Needed: 90,000 sheets a year for the stator of a 35 mm square stepper motor, two phases, 1.8° steps. The stack is 30 mm long.

- Rotor: 22 mm across, fifty teeth with gaps 0.82 mm wide. The air gap is 0.06 mm a side.
- End caps centre on the stack's bore with spigots of 22.11 mm.
- Four M3 tie screws pass through on a 26 mm square.
- Eight coils, each of 24 turns of 0.3 mm wire, wound in place by a needle over plastic liners about 1 mm thick. Each winding is four wires high along the radius and six layers deep.
- The outside shows between the caps, and must stay within the 35 mm square.

Eight poles stand 45° apart, which is 6.25 rotor teeth. Neighbouring poles are therefore a quarter tooth out of step, and that makes the 1.8° step. Six teeth with their gaps take 43.2° of each 45°; a seventh would not fit.

I stamp 0.5 mm M400-50A in a progressive die. The tie holes come first and pilot the strip. The 22.12 mm bore is honed after the stack is bonded, to suit both the air gap and the spigots.

Each pole is 3 mm wide, and its flux splits two ways behind it, so the back iron needs 1.5 mm. It has 1.7 mm at the flats. On the diagonals, the 3.2 mm tie holes leave about 1.8 mm in all, inside and outside the hole. The slots are 3.5 mm deep, for 1.3 mm of wire and two liners. A 1.2 mm mouth admits the wire.

CAD program (build123d, mm):

```python
"""Stator lamination."""

from build123d import *

WIDTH = 35  # the motor's square
MOTOR_HOLES = 26  # M3 on a square
SHEET_T = 0.5
STATOR_CORNER, STATOR_CORNER_R = 5.6, 3
STATOR_HOLE = 3.2
ROTOR_D = 22
AIR_GAP = 0.06
STATOR_BORE = ROTOR_D + 2 * AIR_GAP
POLES, POLE_TEETH, ROTOR_TEETH = 8, 6, 50
TOOTH_GAP, TOOTH_DEPTH = 0.82, 0.45
POLE_W, SHOE_R, YOKE_R, SLOT_MOUTH = 3, 12.3, 15.8, 1.2
COIL_R = (SHOE_R + YOKE_R) / 2


def chamfered_square(corner, radius):
    """The motor's outline: a square whose corners are cut and blended."""
    with BuildSketch(mode=Mode.PRIVATE) as outline:
        Rectangle(WIDTH, WIDTH)
        chamfer(outline.vertices(), corner)
        fillet(outline.vertices(), radius)
    return outline.sketch


def octagon(across):
    """An octagon with a flat at this distance from the axis behind each pole."""
    with BuildSketch(mode=Mode.PRIVATE) as outline:
        RegularPolygon(across, POLES, major_radius=False, rotation=180 / POLES)
    return outline.sketch


def stator_opening(stock=0):
    """The bore with the gaps between the pole teeth, and this much stock for honing."""
    step = 360 / ROTOR_TEETH
    with BuildSketch(mode=Mode.PRIVATE) as opening:
        Circle(STATOR_BORE / 2 - stock)
        for pole in range(POLES):
            with PolarLocations(STATOR_BORE / 2, POLE_TEETH - 1, 360 * pole / POLES - step * (POLE_TEETH - 2) / 2, step * (POLE_TEETH - 1)):
                Rectangle(2 * TOOTH_DEPTH, TOOTH_GAP)
    return opening.sketch


def stator_slots():
    """The winding slots between the poles, each with its mouth."""
    with BuildSketch(mode=Mode.PRIVATE) as slots:
        add(octagon(YOKE_R))
        add(octagon(SHOE_R), mode=Mode.SUBTRACT)
        with PolarLocations(COIL_R, POLES):
            Rectangle(YOKE_R - SHOE_R + 1, POLE_W, mode=Mode.SUBTRACT)
        with PolarLocations(SHOE_R, POLES, 180 / POLES):
            Rectangle(4, SLOT_MOUTH)
    return slots.sketch


with BuildPart() as sheet:
    with BuildSketch():
        add(chamfered_square(STATOR_CORNER, STATOR_CORNER_R))
        add(stator_opening(), mode=Mode.SUBTRACT)
        add(stator_slots(), mode=Mode.SUBTRACT)
        with GridLocations(MOTOR_HOLES, MOTOR_HOLES, 2, 2):
            Circle(STATOR_HOLE / 2, mode=Mode.SUBTRACT)
    extrude(amount=SHEET_T)

result = sheet.part
```
